Five push switches on a circuit board need soft keys that show through a front panel. Heights are from the board's face.

- Switches: 2.5 mm high, in a row, 6.5 mm apart. None may be pressed at rest.
- Panel: back at 4.5 mm, front at 6.3 mm, with a 4.8 mm round hole over each switch.
- The keys must stand proud enough to find by touch, and must not rattle.
- Free room: 4.6 mm above the row's centre line, 5.2 mm below it, 18 mm to each side of the middle key.
- No fastener or glue; panel and board are screwed together over it.
- Indoor use, pressed by a finger. 20,000 a year.

One silicone pressing carries all five keys, so a single piece is laid in. It is 33.6 x 7.4 mm and 5.0 mm high, in a 4.5 mm gap. The 0.5 mm squeeze holds it and stops rattle.

Under each key is a 5.4 mm square hollow with a 0.7 mm roof that flexes. Walls of 1.0 to 1.1 mm stand round the hollows and take the squeeze, so a press on one key hardly moves the next.

A 2.6 mm plunger hangs from each roof. Its end is at 3.3 mm when free and 2.8 mm when squeezed, 0.3 mm above the switch.

The keys are 4.4 mm across, 0.2 mm clear of their holes, and stand 1.2 mm out of the panel. They taper by 2 degrees to leave the mould, and their top edges are rounded for the finger.

The model, in build123d:

```python
"""Keypad."""

import math
from build123d import *

DRAFT = 1
PANEL_PCB = 1.2
FASCIA_BACK = 5.7
KEYS = [6.5 * k for k in range(-2, 3)]
KEY_D = 4.4
KEYPAD_SQUEEZE = 0.5
PLUNGER_Z = 3.3  # 0.3 clear of the 2.5 mm switches when the pad is squeezed
ADD = Mode.ADD
CUT = Mode.SUBTRACT
WAY = {"X": Vector(1, 0, 0), "Y": Vector(0, 1, 0), "Z": Vector(0, 0, 1)}


def rise(length, angle):
    return length * math.tan(math.radians(angle))


def both(half):
    return (-half, half)


def across(axis, at):
    """The sketch plane square to an axis: (y, z) across X, (x, z) across Y, (x, y) across Z."""
    return {"X": Plane.YZ.offset(at), "Y": Plane.XZ.offset(-at), "Z": Plane.XY.offset(at)}[axis]


def outline(points):
    """A polygon; a third number rounds that corner."""
    if sum(a[0] * b[1] - b[0] * a[1] for a, b in zip(points, [*points[1:], points[0]])) < 0:
        points = points[::-1]
    with BuildSketch() as sketch:
        with BuildLine():
            Polyline(*[p[:2] for p in points], close=True)
        make_face()
        for radius in {p[2] for p in points if len(p) > 2 and p[2]}:
            corners = [Vector(*p[:2]) for p in points if p[2:] == (radius,)]
            fillet([v for v in sketch.vertices() if any((Vector(v) - c).length < 1e-6 for c in corners)], radius)
    return sketch.sketch


def prism(axis, points, start, end, draft=0, mode=ADD):
    """An outline extruded along an axis; it narrows from start by the draft."""
    extrude(across(axis, start) * outline(points), abs(end - start), WAY[axis] * math.copysign(1, end - start), taper=draft, mode=mode)


def slab(axis, u, v, start, end, radius=0, draft=0, mode=ADD):
    prism(axis, [(u[0], v[0], radius), (u[1], v[0], radius), (u[1], v[1], radius), (u[0], v[1], radius)], start, end, draft, mode)


def rod(axis, d, start, end, at=((0, 0),), draft=0, mode=ADD):
    """Round bosses or holes along an axis, d across at start."""
    length, base = abs(end - start), (Align.CENTER, Align.CENTER, Align.MIN)
    with Locations(*[Plane(across(axis, start).from_local_coords(p), z_dir=WAY[axis] * (end - start)) for p in at]):
        if draft:
            Cone(d / 2, d / 2 - rise(length, draft), length, align=base, mode=mode)
        else:
            Cylinder(d / 2, length, align=base, mode=mode)


def about(centre, size):
    return (centre - size / 2, centre + size / 2)


high, keys = FASCIA_BACK - PANEL_PCB + KEYPAD_SQUEEZE, [(u, 0) for u in KEYS]
with BuildPart() as keypad:
    slab("Z", both(KEYS[-1] + 3.8), both(3.7), 0, high, 1, DRAFT)
    rod("Z", KEY_D, high, high + 3, keys, 2)
    fillet(keypad.edges().group_by(Axis.Z)[-1], 0.6)
    for u in KEYS:
        slab("Z", about(u, 5.4), both(2.7), 0, high - 0.7, 0.6, DRAFT, CUT)
    rod("Z", 2.6, high - 0.5, PLUNGER_Z, keys, 2)  # plungers over the board's switches

result = keypad.part
```
